Please design a disposable 25 ml reagent trough; we need 2,000,000 a year. Positions are from the middle of the tip row.

- **Tips:** up to twelve in a straight row at 9 mm pitch, the outer ones 49.5 mm from centre, ends 1 mm across. They may push down with 5 N in all. A pool 2 mm deep may hold 1 ml at most.
- **Bench:** it stands loose, without rocking, within 165 x 75 x 30 mm.
- **Next trough in the stack:** pitch 9 mm at most, and they mustn't jam under a 40 N press. The packer can turn each one.
- **Hand:** a 5 N pinch on the long sides.
- **Pouring:** the last 10 ml goes into a 50 ml tube.

It holds water, buffers, dilute bleach and, briefly, ethanol, and is irradiated at 25 kGy. Empty mass is 12 g at most. Mark 15 and 25 ml.

Low mass and two million a year point to one thermoformed skin. White high-impact polystyrene suits the liquids and the irradiation, and a 0.45 mm mean wall gives about 10 g.

The tips set the floor: a V with a 2 mm keel radius, straight for 103 mm. Its 2 mm pool holds about 0.75 ml. A skirt and a 150 x 67 mm flange carry the trough, with the keel 1.9 mm off the bench.

Corner posts and three ribs on each long wall stiffen the skirt for the pinch. A rising groove over each post pours clear of the flange from 26 degrees of roll. A step marks 15 ml and a raised line 25 ml.

Skirts at 4.5 degrees would jam at a 5.7 mm pitch, so 7.5 mm lugs with 1 degree of draft stop them first. They are staggered 0.7 mm, so with alternate troughs turned end for end, each foot overlaps the ledges by 1.0 mm.

CAD program (build123d, mm):

```python
"""Reservoir. The tip row runs along x; the origin is on the bench, 2.3 mm below the middle of the keel's upper face, with z up."""

from math import cos, radians, sin, tan
from build123d import *

WALL = 0.45
LENGTH, WIDTH, HEIGHT, FLANGE_R = 150, 67, 26, 11
PANEL_L, PANEL_W, PANEL_MARGIN, PANEL_H, PANEL_R, PANEL_DRAFT = 95, 15, 1, 1.2, 2, 40
FOOT_L, FOOT_W, POST_R, DRAFT = 137, 50, 4, 4.5
RECESS, SIDE_GAP, END_GAP, GAP_SPLAY, FLANK = 2.5, 102, 15, 3.5, 35
RIB_COUNT, RIB_PITCH, RIB_FOOT, RIB_H, RIB_PROUD, RIB_SPLAY = 3, 32.5, 14.5, 23.5, 2, 5
LUG_H, LUG_PROUD, LUG_R, LUG_ROOT_R = 7.5, 0.5, 0.7, 0.25
LUG_SIDE_GAP, LUG_END_GAP, LUG_SPLAY, LUG_FLANK = 119, 30, 20, 50
LUG_DRAFT, LUG_STAGGER = 1, 0.7  # drafted and staggered, since the former releases no undercut
MOUTH_L, MOUTH_W, CORNER_R = 121, 34.5, 2
COLLAR_H, COLLAR_DRAFT, SIDE_DRAFT = 3.5, 15, 30
KNEE_Z, KNEE_W, KNEE_R = 7.5, 12, 4
APEX_Z, KEEL_R, END_DRAFT, END_R = 1.5, 2, 7, 1.5
SPOUT_DEPTH, SPOUT_ANGLE, SPOUT_R, SPOUT_RISE = 3, 80, 2, 11
STEP_Z, STEP_W, STEP_H, STEP_RUN = 14, 0.4, 0.6, 1
MARK_Z, MARK_L, MARK_W, MARK_PROUD, MARK_ROOT, MARK_FLANK = 17.5, 62, 1.4, 0.25, 0.7, 63
EDGE_R, RIM_R, ROOT_R, LIP_R = 1.5, 1, 1, 0.7
FOOT_R = 0.15  # the skirt's foot is blended tightly, so that it lands on top of a ledge
RUN_OUT = 5  # how far a feature runs on past the faces that end it


def slope(angle):
    return tan(radians(angle))


def half_mouth(size, z):
    """Half the trough's length or width at height z, above the step."""
    collar = min(HEIGHT - z, COLLAR_H)
    return size / 2 - collar * slope(COLLAR_DRAFT) - (HEIGHT - z - collar) * slope(SIDE_DRAFT)


def sharp(part, low=0.1, high=HEIGHT + 1):
    """The edges between two heights that are not yet blended."""
    normals = {}
    for face in part.faces():
        for edge in face.edges():
            if low < (middle := edge @ 0.5).Z < high:
                normals.setdefault(edge, []).append(face.normal_at(middle))
    return ShapeList(edge for edge, pair in normals.items() if pair[0].get_angle(pair[-1]) > 2)


def walls(across, lean, sunk, turn=0, z=0):
    """Places on two opposite walls, with y up the wall and z out of it."""
    return [Rot(Z=turn + side) * Pos(0, -across / 2, z) * Rot(X=90 - lean) * Pos(0, 0, -sunk) for side in (0, 180)]


def block(length, width, height, lean, radius, t):
    """A drafted block, with round corners if it has a radius."""
    with BuildPart() as part:
        with BuildSketch():
            Rectangle(length - 2 * t / cos(radians(lean)), width - 2 * t / cos(radians(lean)))
        extrude(amount=height - t, taper=lean)
        if radius:
            fillet(sharp(part, high=height - t - 0.1), radius - t)
    return part.part


def pad(foot, height, splay, proud, flank, grow):
    """A tapered pad on a wall: a rib where it is added, a recess where it is cut."""
    low, high = foot / 2 + RUN_OUT * slope(splay), foot / 2 - height * slope(splay)
    with BuildPart() as part:
        with BuildSketch():
            Polygon((-low, -RUN_OUT), (low, -RUN_OUT), (high, height), (-high, height), align=None)
            offset(amount=grow * slope(45 - flank / 2), kind=Kind.INTERSECTION)
        extrude(amount=proud, taper=flank)
        fillet(sharp(part).filter_by(lambda edge: edge.center().Y > 0), EDGE_R + grow)
    return part.part


def skirt(t):
    with BuildPart() as part:
        add(block(FOOT_L, FOOT_W, HEIGHT, DRAFT, POST_R, t))
        for across, gap, turn in (FOOT_W, SIDE_GAP, 0), (FOOT_L, END_GAP, 90):
            recess = Rot(Y=180) * pad(gap, HEIGHT + RUN_OUT, -GAP_SPLAY, RECESS, FLANK, t)
            with Locations(*walls(across, DRAFT, t, turn)):
                add(recess, mode=Mode.SUBTRACT)
        fillet(sharp(part, high=HEIGHT - 1), EDGE_R - t)
        fillet(sharp(part), RIM_R - t)
        rib = pad(RIB_FOOT, RIB_H, RIB_SPLAY, RIB_PROUD, FLANK, -t)
        with Locations(*walls(FOOT_W, DRAFT, RECESS + t)), GridLocations(RIB_PITCH, 0, RIB_COUNT, 1):
            add(rib)
        split(bisect_by=Plane.XY)
        fillet(sharp(part), ROOT_R + t)
    return part.part


def lugs(t, end_out, side_out, half):
    """The two lugs of the front or the back half: a low block, cut away between its corners."""
    length, width = FOOT_L + 2 * (LUG_PROUD + end_out), FOOT_W + 2 * (LUG_PROUD + side_out)
    inset = t / cos(radians(LUG_DRAFT))
    with BuildPart() as part:
        with BuildSketch():
            RectangleRounded(length - 2 * inset, width - 2 * inset, POST_R + LUG_PROUD - inset)
        extrude(amount=LUG_H - t, taper=LUG_DRAFT)
        for across, gap, turn in (width, LUG_SIDE_GAP, 0), (length, LUG_END_GAP, 90):
            recess = Rot(Y=180) * pad(gap, HEIGHT, -LUG_SPLAY, RUN_OUT, LUG_FLANK, t)
            with Locations(*walls(across, LUG_DRAFT, t, turn)):
                add(recess, mode=Mode.SUBTRACT)
        ledge = sharp(part, LUG_H - 1).filter_by(GeomType.LINE)
        fillet(ledge.filter_by(Axis.X, reverse=True).filter_by(Axis.Y, reverse=True), EDGE_R - t)
        fillet(sharp(part), LUG_R - t)
        split(bisect_by=Plane.XZ, keep=half)
    return part.part


def flange(t):
    panel = block(PANEL_L, PANEL_W, PANEL_H, PANEL_DRAFT, PANEL_R, t)
    with BuildPart() as part:
        with Locations((0, (PANEL_W - WIDTH) / 2 + PANEL_MARGIN)):
            add(panel)
        fillet(sharp(part), ROOT_R - t)
        with BuildSketch(Plane.XY.offset(WALL - t)):
            RectangleRounded(LENGTH - 2 * t, WIDTH - 2 * t, FLANGE_R - t)
        extrude(amount=-WALL)
        fillet(part.faces().sort_by(SortBy.AREA)[-2].inner_wires()[0].edges(), ROOT_R + t)
    return part.part


def trough(t):
    step_x, step_y = half_mouth(MOUTH_L, STEP_Z) - STEP_W, half_mouth(MOUTH_W, STEP_Z) - STEP_W
    with BuildPart() as vee:  # the keel takes a row of 12 tips at the 9 mm pitch of ANSI/SLAS 4
        with BuildSketch(Plane.YZ) as section:
            Polygon((0, APEX_Z), (KNEE_W / 2, KNEE_Z), (step_y, STEP_Z), (-step_y, STEP_Z), (-KNEE_W / 2, KNEE_Z), align=None)
            fillet(section.vertices().group_by(Axis.Y)[1], KNEE_R)
            fillet(section.vertices().sort_by(Axis.Y)[0], KEEL_R)
            offset(amount=t, kind=Kind.INTERSECTION)
        extrude(amount=step_x + t, both=True)
        draft(vee.faces().filter_by(Axis.X), Plane.XY.offset(STEP_Z), -END_DRAFT)
        fillet(sharp(vee, high=STEP_Z - 1), END_R + t)
    grow = t / cos(radians(SIDE_DRAFT))
    with BuildPart() as part:  # step, sloping walls and collar
        for z, drop, run in (STEP_Z - t, STEP_H, STEP_RUN), (STEP_Z - t, 0, 0), (HEIGHT - COLLAR_H, 0, 0), (HEIGHT + 1, 0, 0):
            with BuildSketch(Plane.XY.offset(z - drop)):
                RectangleRounded(*[2 * (half_mouth(size, z) + grow - run) for size in (MOUTH_L, MOUTH_W)], CORNER_R + t)
        loft(ruled=True)
        fillet(sharp(part, MARK_Z, HEIGHT), EDGE_R + t)
        add(vee)
    return part.part


def spout(t):
    """A round-bottomed V groove along x that rises toward its lip."""
    apex, half = SPOUT_R - (SPOUT_R + t) / sin(radians(SPOUT_ANGLE / 2)), 2 * RUN_OUT * slope(SPOUT_ANGLE / 2)
    with BuildPart() as part:
        with BuildSketch(Plane.YZ.rotated((0, -SPOUT_RISE, 0))) as section:
            Polygon((0, apex), (half, apex + 2 * RUN_OUT), (-half, apex + 2 * RUN_OUT), align=None)
            fillet(section.vertices().sort_by(Axis.Y)[0], SPOUT_R + t)
        extrude(amount=2 * RUN_OUT, both=True)
    return part.part


def form(t):
    """The solid under the skin; form(WALL) is the shape of the forming tool."""
    groove = spout(t)
    line = block(MARK_L, MARK_W + 2 * MARK_ROOT * slope(MARK_FLANK), MARK_ROOT + MARK_PROUD, MARK_FLANK, 0, t)
    corners = [Pos(x * MOUTH_L / 2, y * MOUTH_W / 2, HEIGHT - SPOUT_DEPTH) * Rot(Z=y * (90 - 45 * x)) for x in (-1, 1) for y in (-1, 1)]
    with BuildPart() as part:
        # Skirt and lugs, blended into the flange
        add([skirt(t), lugs(t, LUG_STAGGER, 0, Keep.TOP), lugs(t, 0, LUG_STAGGER, Keep.BOTTOM)])
        fillet(sharp(part), LUG_ROOT_R + t)
        add(flange(t))
        x, y = FOOT_L / 2 + RECESS, FOOT_W / 2 + RECESS
        fillet(sharp(part, -0.1, LUG_H).filter_by_position(Axis.X, -x, x).filter_by_position(Axis.Y, -y, y), FOOT_R + t)
        # Trough, with a spout at each corner
        add(trough(t), mode=Mode.SUBTRACT)
        fillet(sharp(part, HEIGHT - 1), RIM_R - t)
        with Locations(*corners):
            add(groove, mode=Mode.SUBTRACT)
        fillet(sharp(part, MARK_Z), LIP_R - t)
        # 25 ml lines
        with Locations(*walls(-2 * half_mouth(MOUTH_W, MARK_Z), SIDE_DRAFT, MARK_ROOT, z=MARK_Z)):
            add(line)
    return part.part


with BuildPart() as part:
    add(form(0))
    add(form(WALL), mode=Mode.SUBTRACT)

result = part.part
```
